- Job: lower end of a small coil-over on an outdoor robot. It joins damper rod and spring to a pinned lug.
- Datum: the 10 mm pin's axis; heights run up the damper.
- Lug: 10 mm thick, end radius 10 mm, swinging 15° in the clevis.
- Along the pin, other parts begin 13 mm to either side of the lug's middle.
- Spring: 27 mm outside, 20 mm inside, seated at height 35; pushes 480 N at full bump.
- Damper rod: 6 mm, with 10 mm of M6 thread.
- Damper body: 16 mm across; its end comes down to height 33 at full bump.
- A bump ring, 15 mm across and 8 mm high, sits round the rod and may be squeezed to 4 mm.
- 400 a year, in spray and grit.

The damper's lowest point fixes the inside. A ring squeezed to 4 mm under a body at height 33 needs its floor at 29, so I bore a 17 mm cup to that depth. The 16 mm body can enter it.

The slot for the lug is 10.4 mm wide and ends at height 18.5, which gives the swinging lug 8.5 mm above its tip. Between slot and cup remain 10.5 mm of metal, enough for the rod's full M6 thread.

Outside it is a 25 mm square with 3 mm corner radii. That leaves 0.5 mm at each side along the pin. The spring's wire runs on a 23.5 mm circle, so it still bears on the seat at the flats. A 19.6 mm spigot, 2 mm high, centres it.

I mill it from 6061-T6, ream both cheeks in line and anodise it. The spring presses the cheeks on to the 10 mm pin with 480 / (2 x 7.3 x 10) = 3.3 MPa, which is little for this alloy. The slot's mouth flares by 1 mm a side to guide the lug in.

The part in OpenSCAD (millimetres):

```openscad
// Foot clevis.

$fn = 96;

LEAD = 0.5;  // lead-in chamfer
PIN_D = 10;
LUG_T = 10;
CLEVIS_W = 25;
CLEVIS_SLOT = LUG_T + 0.4;
CLEVIS_END = 11;
CLEVIS_GAP = 18.5;
SEAT_FOOT = 35;
SPIGOT_D = 19.6;
SPIGOT_H = 2;
ROD_D = 6;
CUP_D = 17;
CUP_FLOOR = 29;
FLARE = 1;
CORNER_R = 3;
eps = 0.01;

// Conical mouth of a bore, opening upwards at z = 0.
module lead_in(d) {
    translate([0, 0, -LEAD - eps])
        cylinder(h = LEAD + 2 * eps, r1 = d / 2 - eps, r2 = d / 2 + LEAD + eps);
}

module body() {
    translate([0, 0, -CLEVIS_END])
        linear_extrude(CLEVIS_END + SEAT_FOOT)
            offset(r = CORNER_R)
                square(CLEVIS_W - 2 * CORNER_R, center = true);
    // spring spigot
    translate([0, 0, SEAT_FOOT - eps])
        cylinder(h = SPIGOT_H + eps, d = SPIGOT_D);
}

// Slot for the lug, flared at its open end.
module slot(width) {
    half = CLEVIS_SLOT / 2;
    rotate([90, 0, 0])
        linear_extrude(2 * width, center = true)
            polygon([
                [half + FLARE + eps, -CLEVIS_END - eps],
                [half, FLARE - CLEVIS_END],
                [half, CLEVIS_GAP],
                [-half, CLEVIS_GAP],
                [-half, FLARE - CLEVIS_END],
                [-half - FLARE - eps, -CLEVIS_END - eps]
            ]);
}

// The pin lies along x at z = 0.
module pin_hole(width) {
    rotate([0, 90, 0])
        cylinder(h = 2 * width, d = PIN_D, center = true);
    for (s = [1, -1])
        translate([s * width / 2, 0, 0])
            rotate([0, s * 90, 0])
                lead_in(PIN_D);
}

difference() {
    body();
    slot(CLEVIS_W);
    pin_hole(CLEVIS_W);
    // the damper's thread
    cylinder(h = SEAT_FOOT + SPIGOT_H + eps, d = ROD_D);
    // cup
    translate([0, 0, CUP_FLOOR])
        cylinder(h = SEAT_FOOT + SPIGOT_H - CUP_FLOOR + eps, d = CUP_D);
}
```
